The lower hull's bow needs at least 2.6 kg of lift in sea water, at depths down to 500 m, without blinding the sonar behind it. Six a year.

Work from the seam where the bow fairing begins, x forward along the hull's axis. Inside, the fairing is a cylinder of 120.5 mm radius up to x = 91. From there it closes as half an ellipse to a tip at x = 307. Along its top, a slot 66 mm wide runs from the seam to x = 90.5. A strip that stays on the hull fills this slot up to x = 90, with its inside at the same 120.5 mm radius, so this part has to slide under it. The part is fixed in the fairing and slides on with it from the front. The sonar is a cylinder on the axis, 56 mm across up to x = 78 and 50 from there to its front face at x = 111. From that face it looks forward through a cone of 30° half angle. Ballast and its screws fill the space behind x = 50.

The fairing floods at launch and must drain on deck, so neither air nor water may be trapped ahead of this part. The air slots in the strip and the drain holes in the fairing's bottom all lie behind x = 79, and must stay open.

The lift has to come from a ring round the sonar's view. I use closed-cell foam of 300 kg/m³, rated for 500 m, and turn it, since every main surface is round.

The outside follows the fairing with a thin gap for glue. Up to x = 109 it is held to 240 mm across, which leaves 0.5 mm to slide under the strip; no glue may go there, or the fairing won't come off. A throat of 78 mm clears the sonar's 50 mm front part by 14 mm all round. From x = 130 it opens at 30° a side, so the view from the sonar's front face stays free.

The foam runs from x = 80 to x = 210. At the front face the ring is down to 15 mm, and going further would add a fragile edge and little lift. About 4.1 litres remain, which lift 4.1 x (1.025 - 0.3) = 3.0 kg.

Two 10 mm holes run lengthwise 93 mm above and below the axis. The upper one lets air out of the bow, the lower one drains it. Surfaces that aren't glued are sealed with paint.

The model, in build123d:

```python
"""Nose foam."""

import functools
import math
from typing import NamedTuple
from build123d import *

POD_L = 1582
POD_R = 124.5
SHELL_T = 4
NOSE_L = 220
SEAM_X = 480
DRAIN_D = 8
FOAM_GAP = 0.1  # for glue
NOSE_FOAM = (80, 240)
SONAR_WINDOW, NOSE_FOAM_END, NOSE_VENT_R = (78, 130, 30), 210, 93  # the cone that the sonar looks through: its throat, that from the seam, and its half angle


class Bore(NamedTuple):
    """A round hole. Its place lies at the mouth, with z pointing out of the work."""
    place: Location
    d: float
    depth: float
    pitch: float = 0
    blind: bool = False
    reamed: bool = False
    sink: float = 0
    recess: tuple = ()

    @property
    def core(self):
        return round((self.d - self.pitch) * 20) / 20 if self.pitch else self.d

    @property
    def drilled(self):
        return self.depth + 3 * self.pitch * self.blind


def plain(places, d, depth, **kind):
    return [Bore(place, d, depth, **kind) for place in places]


def facing(at, out):
    """A place whose z points along out."""
    return Plane(at, z_dir=out).location


def on_end(points, x, out=1):
    return [facing((x, y, z), (out, 0, 0)) for y, z in points]


def half_section(*points, along=Axis.Z):
    """The sketch of a turned piece, from corners (diameter, place on the axis[, chamfer])."""
    flat = [(z, d / 2) if along == Axis.X else (d / 2, z) for d, z, *_ in points]
    with BuildSketch() as section:
        Polygon(*flat, align=None)
        for spot, point in zip(flat, points):
            if len(point) > 2:
                chamfer(section.vertices().sort_by_distance(spot)[0], point[2])
    return section.sketch if along == Axis.X else Plane.XZ * section.sketch


@functools.cache
def drill_body(d, core, depth, drilled, blind, sink, recess):
    mouth = [(sink, 2), (sink, 0), (d, (d - sink) / 2)] if sink else [(recess[0], 2), (recess[0], -recess[1]), (d, -recess[1])] if recess else [(d, 2)]
    if not blind:
        end = [(d, -depth - 1), (0, -depth - 1)]
    else:
        end = [(d, -depth), *([(core, -depth), (core, -drilled)] if drilled > depth else []), (0, -drilled - 0.3 * core)]
    with BuildPart() as body:
        revolve(half_section((0, 2), *mouth, *end), Axis.Z)
    return body.part


def holes(bores):
    return [b.place * drill_body(b.d, b.core, b.depth, b.drilled, b.blind, b.sink, b.recess) for b in bores]


NOSE_X = POD_L / 2 - NOSE_L - SEAM_X


def nose(start, inset):
    """The half section of a rounded end, from the seam."""
    with BuildSketch() as section:
        with Locations((NOSE_X, 0)):
            Ellipse(NOSE_L - inset, POD_R - inset)
            Rectangle(NOSE_L, POD_R, align=Align.MIN, mode=Mode.INTERSECT)
            Rectangle(NOSE_X - start, POD_R - inset, align=(Align.MAX, Align.MIN))
    return section.sketch


def fairing_foam(start, d, end):
    with BuildPart() as part:
        revolve(nose(0, SHELL_T + FOAM_GAP), Axis.X)
        revolve(half_section((0, start), (d, start), (d, end), (0, end), along=Axis.X), Axis.X, mode=Mode.INTERSECT)
    return part.part


NOSE_FOAM_BORES = plain(on_end([(0, side * NOSE_VENT_R) for side in (1, -1)], NOSE_FOAM_END), DRAIN_D + 2, NOSE_FOAM_END - NOSE_FOAM[0])  # vent and drain

start, (throat, cone, angle) = NOSE_FOAM[0], SONAR_WINDOW
with BuildPart() as part:
    add(fairing_foam(*NOSE_FOAM, NOSE_FOAM_END))
    revolve(half_section((0, start), (throat, start), (throat, cone), (throat + 2 * (NOSE_FOAM_END - cone) * math.tan(math.radians(angle)), NOSE_FOAM_END), (0, NOSE_FOAM_END), along=Axis.X),
            Axis.X, mode=Mode.SUBTRACT)
    add(holes(NOSE_FOAM_BORES), mode=Mode.SUBTRACT)

result = part.part
```
